A toy robot's head is a 14.2 mm ball, split upright into two halves that close round the neck. Please design the front half. Positions are in mm from the ball's centre.

The neck is a 3.6 post from below, ending in an eye 4.4 across that reaches 2.0 forward of the centre. The head rolls 12 degrees each way about the eye's fore-and-aft axis, about twice a second. On that axis a 2.0 plastic axle comes through the eye and ends 4.1 forward; it must hold this half. The rear half has a round lip, 11.0 outside, 8.6 inside, standing 1.4 forward of the split.

The halves must stay shut without screws or glue. The outside is glossy, in the body colour. 500,000 a year.

The half is an ABS shell, moulded in a two-plate mould parted at the rim, so the ball's face has no seam. The wall is 2.8 mm, thick enough to hold the joint within it.

That joint is a recess 10.8 mm across and 1.6 mm deep. The 11.0 mm lip is pressed in with 0.2 mm of interference and has 0.2 mm to spare at its end, so the rims close first.

Inside, a 4.8 mm boss ends 2.2 mm from the centre, 0.2 mm clear of the neck's eye, and so limits the head's fore-and-aft play. Its socket grips the last 1.9 mm of the axle with three small ribs. They crush and take up moulding variation.

An opening 8 mm wide is cut in the underside. At 12 degrees the post's edge comes to 3.1 mm from the middle at the opening's edge, which leaves about 0.9 mm.

The model, in OpenSCAD:

```openscad
// Head front, about the ball's centre: z points forward from the split, and y up.

$fn = 96;

DRAFT = 1;
PLAY = 0.2;  // between the boss and the neck's eye, and in front of the neck's post and behind it
GRIP = 0.02;  // interference of the axle in its socket, between the ribs
RIB_GRIP = 0.2;  // ribs in the pegs' sockets still grip where a socket comes out large
RIB_D = 0.4;
LIP_GRIP = 0.2;
HEAD_D = 14.2;
HEAD_WALL = 2.8;
LIP_T = 1.2;
LIP_H = 1.4;
NECK_D = 3.6;
NECK_EYE_L = 4;
NECK_SLOT_W = 8;
AXLE_D = 2;
HEAD_BOSS_D = 4.8;
eps = 0.01;

// The room of a hole that goes down from z = 0, with a lead-in at its mouth.
module bore(d, depth, lead) {
    r = d / 2;
    rotate_extrude()
        polygon([[0, eps], [0, -depth], [r, -depth], [r, -lead], [r + lead, 0], [r + lead, eps]]);
}

// The room of a hole that goes down from z = 0, with ribs that a round peg crushes.
module socket(peg_d, depth) {
    translate([0, 0, -depth])
        linear_extrude(depth + eps)
            difference() {
                circle(d = peg_d - GRIP);
                for (a = [90, 210, 330])
                    rotate(a)
                        translate([(peg_d - RIB_GRIP + RIB_D) / 2, 0])
                            circle(d = RIB_D);
            }
}

// A hollow half ball above z = 0, with the boss that lies against the neck's eye.
module head_half() {
    boss_h = HEAD_D / 2 - NECK_EYE_L / 2 - HEAD_WALL + PLAY;

    rotate_extrude()
        intersection() {
            difference() {
                circle(d = HEAD_D);
                circle(r = HEAD_D / 2 - HEAD_WALL);
            }
            square(HEAD_D);
        }
    translate([0, 0, NECK_EYE_L / 2 + PLAY])
        cylinder(h = boss_h, r1 = HEAD_BOSS_D / 2, r2 = HEAD_BOSS_D / 2 + boss_h * tan(DRAFT));
}

// The opening in which the neck post swings.
module neck_slot() {
    corner_r = 1.2;
    rotate([90, 0, 0])
        translate([0, 0, HEAD_BOSS_D / 2 + 0.5])
            linear_extrude(HEAD_D / 2)
                offset(r = corner_r)
                    square([NECK_SLOT_W - 2 * corner_r, NECK_D + 2 * PLAY - 2 * corner_r], center = true);
}

difference() {
    head_half();
    rotate([180, 0, 0])
        bore(2 * (HEAD_D / 2 - HEAD_WALL + LIP_T) - LIP_GRIP, LIP_H + 0.2, lead = 0.1);
    translate([0, 0, NECK_EYE_L / 2 + PLAY])
        rotate([180, 0, 0])
            socket(AXLE_D, HEAD_D / 2 - HEAD_WALL - NECK_EYE_L / 2);
    neck_slot();
}
```
